On the output shaft of a robot's wrist, two taper roller bearings stand back to back with a bevel gear between them, and one nut clamps the whole row. This part fills the gap between the gear's hub and the inner ring of the front bearing. Measured along the shaft from the wrist centre, the hub's face is at −11 mm and the ring's at +33 mm. The shaft is up to 30 mm across there, and the housing's bore round it narrows to 40 mm. The bearings' preload depends on the distance that the part keeps, and each wrist needs its own setting. It turns in oil with the shaft. Production is 1,200 wrists a year.

What matters here is length and parallel end faces. The nominal length is 33 + 11 = 44 mm. The fitter has each piece ground to the length that gives that wrist its preload, so it stays one solid spacer without a stack of thin shims at this end of the gear.

It is turned from C45 tube, which leaves little to remove, and then ground on its ends. Steel keeps its length under the nut's clamp and grows with heat like the shaft.

The bore is 30.2 mm, so the spacer slides over the shaft by hand and its end faces alone decide how it sits. The outside is 34 mm. That leaves 3 mm all round in the 40 mm bore and a wall of 1.9 mm, with a section of about 190 mm². Small chamfers keep burrs off the faces, and leave about 90 mm² of each to carry the clamp, which bears 30 kN before C45 yields at 340 N/mm².

The front bearing sets the outside. The narrow end of the inner ring faces the spacer there, with the roller cage close round it, and for this bearing, a 32906, the tables allow about 34 mm. A stouter spacer of 36 mm would be 2 mm over that and could rub on the cage. Turning down only its front end would clear the cage too, but then it could go in the wrong way round. With one diameter it fits either way.

The part in build123d (millimetres):

```python
"""Flange spacer. The shaft's nut clamps it in a row with both bearings, the bevel gear and the shim behind the gear; its length is ground to the bearings' preload."""

import math
from typing import NamedTuple
from build123d import *

LEAD = 0.5  # lead-in chamfer


class Ring(NamedTuple):
    bore: float
    outer: float
    width: float


WRIST_BEARING = Ring(30, 47, 12)
FLANGE_SHOULDER = 45
FOLLOWER_HUB = 11


def outline(corners):
    """A face bounded by straight lines, with a tangent arc at each corner that has a radius."""
    points, ends, edges = [Vector(c[0], c[1]) for c in corners], [], []
    for k, (p, corner) in enumerate(zip(points, corners)):
        radius = corner[2] if corner[2:] else 0
        a, b = (points[k - 1] - p).normalized(), (points[(k + 1) % len(points)] - p).normalized()
        half = math.radians(a.get_angle(b)) / 2
        run = radius / math.tan(half)
        ends.append((p + a * run, p + (a + b).normalized() * (radius / math.sin(half) - radius), p + b * run) if radius else (p,))
    for before, here in zip(ends[-1:] + ends, ends):
        if (here[0] - before[-1]).length > 1e-6:
            edges.append(Edge.make_line(before[-1], here[0]))
        if here[1:]:
            edges.append(Edge.make_three_point_arc(*here))
    return Face(Wire(edges))


def broken(profile, by=LEAD):
    """A turned profile with a lead-in chamfer on each square outside corner."""
    points = [Vector(c[0], c[1]) for c in profile]
    hand = sum(a.cross(b).Z for a, b in zip(points, points[1:] + points[:1]))
    result = []
    for k, (p, corner) in enumerate(zip(points, profile)):
        a, b = p - points[k - 1], points[(k + 1) % len(points)] - p
        if p.X and not corner[2:] and abs(a.dot(b)) < 1e-6 and a.cross(b).Z * hand > 0 and min(a.length, b.length) > 2.5 * by:
            result += [(q.X, q.Y) for q in (p - a.normalized() * by, p + b.normalized() * by)]
        else:
            result.append(corner)
    return result


def stairs(steps, start):
    """One side of a turned profile from its steps, each (diameter, height at which it ends)."""
    return [(d / 2, z) for (d, end), begin in zip(steps, [start, *(s[1] for s in steps)]) for z in (begin, end)]


def stepped(outside, inside=(), start=0):
    """The profile of a shaft or sleeve."""
    return broken(stairs(outside, start) + stairs(inside or [(0, outside[-1][1])], start)[::-1])


def turn(profile, on=Plane.XY, mode=Mode.ADD):
    """A profile revolved about a plane's normal."""
    return revolve(Plane(on.origin, on.x_dir, -on.y_dir) * outline(profile), Axis(on.origin, on.z_dir), mode=mode)


def cutter(cut):
    """The room that one feature takes out, at the origin."""
    if isinstance(cut.size, list):
        return Solid.extrude(outline(cut.size), (0, 0, cut.depth if cut.kind == "face" else -cut.depth))
    r, deep = cut.size / 2, -cut.depth
    if cut.kind == "face":
        profile = [(r, 0), (r, cut.depth)]
    elif cut.kind == "tap":
        profile = [(r, 0), (r, deep), (r - cut.pitch / 2, deep), (r - cut.pitch / 2, deep - 2 * cut.pitch)]
    elif cut.kind == "bore":
        profile = [(r + LEAD, 0), (r, -LEAD), (r, deep)]
    else:
        profile = [(r, 0), (r, deep)]
    return Solid.revolve(Plane.XZ * outline([(0, 0), *profile, (0, profile[-1][1])]), 360, Axis.Z)


def machine(cuts):
    """Cuts faces, pockets, bores and drilled, reamed or tapped holes, each at the spots of its pattern."""
    tools = [cut.on.location * Pos(*spot) * tool for cut in cuts for tool in [cutter(cut)] for spot in cut.spots]
    if tools:
        add(tools, mode=Mode.SUBTRACT)


FRONT_SEAT = FLANGE_SHOULDER - WRIST_BEARING.width
FLANGE_SPACER = stepped([(34, FRONT_SEAT)], [(WRIST_BEARING.bore + 0.2, FRONT_SEAT)], -FOLLOWER_HUB)  # any wider, it could rub on the front bearing's cage
profile = FLANGE_SPACER
cuts = ()

with BuildPart() as piece:
    turn(profile)
    machine(cuts)

result = piece.part
```
